The right thigh of a powered exoskeleton needs a structure from hip carriage to knee unit. Sizes are forward and up from the knee axis, and out from the plane between the legs.

- Carriage, in axes from the hip axis (330 up) that lean 1.5°, their lower end forward: face 142 mm down. M6 bolts 28 and 39 forward, 46.5 out; 4 mm dowel 34.5 forward, 25 out.
- Knee unit, in axes leaning 22° forward: face 34.5 out; M6 at (29; 30, 44.5, 59), dowels at (31.5; 37.25, 51.75).
- Knee motor: 42 mm diameter, 35.5 out, on that leaning line, from 60 to 153 up it. Hip motor: 30 mm, 39 out, 85 long, down the hip's leaning line from the carriage's face.
- Covers: 1.5 mm, inside face 60 out. A closing plate lies on 17.
- Cuff latch: seat 61.5 out; M4 at 15.5 and 40.5 forward, 121 and 167 up; studs at (28, 173), (16, 137), (40, 137) reach 7 mm in.
- Plate screws: M3 at (31, 175), (54, 177), (−16.7, 172), (2, 86). Cable clamp: M3 at (27; 76.2, 83.8) in the leaning axes, 34.5 out. Cable clip: M4 at (47, 78), outside. Pull loop: M4 in the front, 59 up, 46 out.
- Loads: 67 N m at the knee; 450 N forward at the cuff, at (85, 105), 145 out.
- 20 a year, length per wearer.

Two motors fill this thigh, so the structure is a shallow box around them. I mill it from 7075-T6: a new length is then only a changed program.

The knee motor reaches 35.5 + 21 = 56.5 mm out and the cover starts at 60, so the skin over it is 3 mm with 0.5 mm clear. The knee unit hangs on an arm ahead of the motor, 25.5 mm thick. Bending is worst where the skin meets this arm. There the motor's round side has fallen away, and from 10.5 mm ahead of its axis the skin grows to 5.5 mm. I estimate 220 MPa at that place, still to be tested.

Bosses of 8 mm pass through the cover, so the latch screws clamp on metal and not on plastic. The inner side stays open for the motors and is cut back to 34.5 mm along the arm and front wall for cables. Reamed holes of 4.03 mm slide over the knee unit's dowels.

CAD program (CadQuery, mm):

```python
"""Right thigh frame."""

from math import acos, cos, radians, sin, tan
import cadquery as cq

THIGH = 330
INNER = 14
OUTER = 60
DOWEL_SEAT = 3.98
EAR_DOWEL_HOLE = 4.03
HIP_FACE = 142
HIP_MOTOR_TILT = 1.5
CARRIAGE_BOLTS, CARRIAGE_DOWEL = [(28, 46.5), (39, 46.5)], (34.5, 25)  # x, z on the carriage's face, in its tilted axes
KNEE_MOTOR_TILT = -22
NECK_FACE = 60
EAR_X = (22.2, 35.5)
EAR_Y = (22, 66)
EAR_Z = (24.5, 34.5)
EAR_SCREWS, EAR_DOWELS = [(29, 30), (29, 44.5), (29, 59)], [(31.5, 37.25), (31.5, 51.75)]
SKIN_T = 1.5
CLIP_AT = (47, 78)
CLAMP_Y = 80
CLAMP_SCREWS = [(27, -3.8), (27, 3.8)]
FRAME_SKIN = 3
BOSS_D = 8
THIGH_FRONT = [(66.1, 51, 4), (72.6, 77, 30), (75.5, 120, 150), (72, 158, 80)]
THIGH_REAR = [(-17, 147, 100), (-13, 104, 60)]
LEDGE_X, LEDGE_T = 10.5, 5.5  # the thigh frame's skin is thicker toward its arm, from this far ahead of the knee motor's axis
THIGH_PLATE_SCREWS = [(31, 175), (54, 177), (-16.7, 172), (2, 86)]
LATCH_SCREWS, LATCH_STUDS = [(x, y) for x in (-12.5, 12.5) for y in (-26, 20)], [(0, 26), (-12, -10), (12, -10)]
STUD_ROOM = (11, 7.5)
CUFFS = {"thigh": dict(seat=OUTER + SKIN_T, latch=(28, 147))}
LOOP_AT = (59, 46)
LOOP_THREAD = 8


def polar(r, angle):
    """A point r from the origin, turned forward from straight down."""
    return r * sin(radians(angle)), -r * cos(radians(angle))


def moved(points, angle=0, to=(0, 0)):
    c, s = cos(radians(angle)), sin(radians(angle))
    return [(to[0] + x * c - y * s, to[1] + x * s + y * c, *rest) for x, y, *rest in points]


def at_knee(*points):
    return moved(points, KNEE_MOTOR_TILT)


def at_hip(*points):
    return moved(points, HIP_MOTOR_TILT, (0, THIGH))


THIGH_BOSSES = moved(LATCH_SCREWS, to=CUFFS["thigh"]["latch"]) + [CLIP_AT]
CLAMP_SEATS = at_knee(*moved(CLAMP_SCREWS, to=(0, CLAMP_Y)))


def outline(points, z):
    """A closed wire at height z through corners (x, y) or (x, y, radius)."""
    corners = []
    for before, here, after in zip(points[-1:] + points[:-1], points, points[1:] + points[:1]):
        p = cq.Vector(*here[:2])
        if len(here) == 2:
            corners.append([p])
            continue
        a, b = (cq.Vector(*before[:2]) - p).normalized(), (cq.Vector(*after[:2]) - p).normalized()
        half, r = acos(a.dot(b)) / 2, here[2]
        corners.append([p + a * (r / tan(half)), p + (a + b).normalized() * (r / sin(half) - r), p + b * (r / tan(half))])
    wire = cq.Workplane("XY", origin=(0, 0, z)).moveTo(corners[0][0].x, corners[0][0].y)
    for i, corner in enumerate(corners):
        if i > 0:
            wire = wire.lineTo(corner[0].x, corner[0].y)
        if len(corner) == 3:
            wire = wire.threePointArc((corner[1].x, corner[1].y), (corner[2].x, corner[2].y))
    return wire.close()


def slab(points, z0, z1):
    return outline(points, z0).extrude(z1 - z0)


def bosses(points, d, z0=-200, z1=200):
    return cq.Workplane("XY", origin=(0, 0, z0)).pushPoints(points).circle(d / 2).extrude(z1 - z0)


def cross_hole(mouth, along, d, depth):
    return cq.Workplane(cq.Plane(origin=mouth, normal=along)).circle(d / 2).extrude(depth)


def thigh_top():
    return [*at_hip((58, -HIP_FACE), (-27, -HIP_FACE)), *THIGH_REAR]


def stud_rooms(kind):
    cuff = CUFFS[kind]
    return bosses(moved(LATCH_STUDS, to=cuff["latch"]), STUD_ROOM[0], cuff["seat"] - STUD_ROOM[1], cuff["seat"])


def loop_seat():
    """The plane of the pull loop's spacer on the front of the right thigh frame, looking out."""
    (x0, y0, _), (x1, y1, _) = THIGH_FRONT[:2]
    y, z = LOOP_AT
    return cq.Plane((x0 + (x1 - x0) * (y - y0) / (y1 - y0), y, z), (0, 0, 1), (y1 - y0, x0 - x1, 0))


loop = True

floor, neck = OUTER - FRAME_SKIN, NECK_FACE + 6
frame = slab([*THIGH_FRONT, *thigh_top(), (-3, 79, 10),
              *at_knee((-EAR_X[0] - 2, neck, 2), (EAR_X[0], neck, 4.2), (EAR_X[0], 30.5, 3), (29, EAR_Y[0], 3), (EAR_X[1], EAR_Y[0], 3),
                       (EAR_X[1] + 3, EAR_Y[1], 6.2))],
             INNER + FRAME_SKIN, OUTER)
motor_bay = [*at_hip((-17.3, -130), (-15.8, -229, 4.2)), *at_knee((-EAR_X[0], 101), (-EAR_X[0], 10), (EAR_X[0], 10), (EAR_X[0], 106, 2)),
             (70.6, 87, 4.2), (72.5, 121, 30), (69.8, 156, 20), (65.5, 169, 4.2), *at_hip((22.5, -161, 4.2), (22.5, -130))]
frame = frame.cut(slab(motor_bay, 0, OUTER - LEDGE_T))
frame = frame.cut(slab([*motor_bay[:4], *at_knee((LEDGE_X, 10), (LEDGE_X, 150, 10)), *motor_bay[-3:]], 0, floor))
# the cables run on the medial side of the arm and the front wall
frame = frame.cut(slab([*at_knee((0, 10), (60, 10)), (90, 135), *at_knee((0, 145))], 0, EAR_Z[1]))
frame = (
    frame.cut(bosses(CLAMP_SEATS, 3, EAR_Z[1], EAR_Z[1] + 10))
    .cut(stud_rooms("thigh"))
    .cut(bosses(at_knee(*EAR_SCREWS), 6))
    .cut(bosses(at_knee(*EAR_DOWELS), EAR_DOWEL_HOLE, EAR_Z[1], EAR_Z[1] + 9))
    .cut(bosses(THIGH_PLATE_SCREWS, 3, 0, INNER + FRAME_SKIN + 7.5))
    .union(bosses(THIGH_BOSSES, BOSS_D, OUTER, OUTER + SKIN_T))
    .cut(bosses(THIGH_BOSSES, 4))
)
down = (*polar(1, HIP_MOTOR_TILT), 0)
for x, z in CARRIAGE_BOLTS:
    frame = frame.cut(cross_hole((*at_hip((x, -HIP_FACE))[0], z), down, 6, 15.5))
frame = frame.cut(cross_hole((*at_hip((CARRIAGE_DOWEL[0], -HIP_FACE))[0], CARRIAGE_DOWEL[1]), down, DOWEL_SEAT, 8))
if loop:
    frame = frame.cut(cross_hole(loop_seat().origin, loop_seat().zDir * -1, 4, LOOP_THREAD))

result = frame
```
